The front skin of an outdoor robot has a six-sided air opening, 216 mm from point to point, 158 mm along its flats and 39 mm high, which needs a cover from behind that passes air to a cooling fan and stops a 5 mm rod. From the opening's centre, four M4 weld studs with 5.5 mm feet, threaded only from 2 mm off the skin, stand on the skin's back at ±104 mm across and ±20 mm up; a lamp cover's lower edge runs 36 mm above the centre, and the skin ends 41 mm below it. At least 1,200 mm² must stay open, every hole should show whole from the front, and 200 are made a year.

A flat perforated plate behind the skin does the whole job, and one laser program cuts it. It is 232 × 58 mm, so it laps the opening by 8 mm at the points and 9.5 mm above and below, and its top edge stays 7 mm under the lamp cover.

Holes of 4.5 mm stop the rod. They stand in five staggered rows, 9.5 mm apart along the row and 7.5 mm between rows, which leaves at least 4.3 mm of metal between them. Only holes that lie wholly inside the six-sided opening are cut: 95 of them, or 1,510 mm².

The sheet is 1 mm DC01 steel. The stud holes are 6 mm, to pass over the studs' feet, so the plate lies flat on the skin. The studs' threads start 1 mm behind the plate, where a nut alone would stop and leave it loose, so each of the four nuts is fitted over an M4 washer, 12 mm across and 1 mm thick. The nut's countersunk mouth makes up for a washer that is a little thin. The long edges and the outer rims of the perforations are broken by 0.3 mm for hands and paint.

CAD program (build123d, mm):

```python
"""Grille."""

import math
from functools import cache
from build123d import *

STUD_HOLE = 6
EDGE_BREAK, LONG_EDGE = 0.3, 20  # on the cut edges that a hand meets, drawn from that length
GRILLE_L = 216
GRILLE_FLAT = 158
GRILLE_H = 39
GRILLE_HOLE, GRILLE_PITCH, GRILLE_ROW, GRILLE_ROWS = 4.5, 9.5, 7.5, 5
GRILLE_PLATE, GRILLE_STUDS = (232, 58, 1), (208, 40)  # 1 mm washers go under the nuts: the studs' threads start 2 mm off the skin
BOTH = (1, -1)


def grid(width, height, x=0, y=0):
    return [(x + a * width / 2, y + b * height / 2) for a in BOTH for b in BOTH]


def rims(builder, *wanted):
    """The round edges with these (diameter, z)."""
    circles = builder.edges().filter_by(GeomType.CIRCLE)
    return [e for e in circles if any(abs(2 * e.radius - d) < 0.01 and abs(e.arc_center.Z - z) < 0.01 and abs(e.normal().Z) > 0.99 for d, z in wanted)]


def deburred(blank, covered_z=math.inf):
    """A sheet with the long edges of its outline and windows broken on both faces; round holes stay square here, as do edges at the covered height, if one is given."""
    normals = {}
    with BuildPart() as sheet:
        add(blank)
        for face in sheet.faces():
            for edge in face.edges():
                if not edge.is_closed and edge.length > LONG_EDGE and abs((edge @ 0.5).Z - covered_z) > EDGE_BREAK:
                    normals.setdefault(edge, []).append(face.normal_at(edge @ 0.5))
        chamfer([edge for edge, (a, b) in normals.items() if a.get_angle(b) > 60], EDGE_BREAK)
    return sheet.part


@cache
def grille_blank():
    rows = range(-(GRILLE_ROWS // 2), GRILLE_ROWS // 2 + 1)
    spots = [((k + row % 2 / 2) * GRILLE_PITCH, row * GRILLE_ROW) for row in rows for k in range(-12, 13)]
    taper = (GRILLE_L - GRILLE_FLAT) / GRILLE_H
    with BuildPart() as grille:
        with BuildSketch():
            RectangleRounded(*GRILLE_PLATE[:2], 3)
            with Locations(*[(x, y) for x, y in spots if abs(x) + taper * abs(y) < GRILLE_L / 2 - GRILLE_HOLE]):
                Circle(GRILLE_HOLE / 2, mode=Mode.SUBTRACT)
            with Locations(*grid(*GRILLE_STUDS)):
                Circle(STUD_HOLE / 2, mode=Mode.SUBTRACT)
        extrude(amount=GRILLE_PLATE[2])
    return grille.part


@cache
def make_grille():
    with BuildPart() as grille:
        add(deburred(grille_blank()))
        chamfer(rims(grille, (GRILLE_HOLE, 0)), EDGE_BREAK)  # the perforations, on the outer face
    return grille.part


result = make_grille()
```
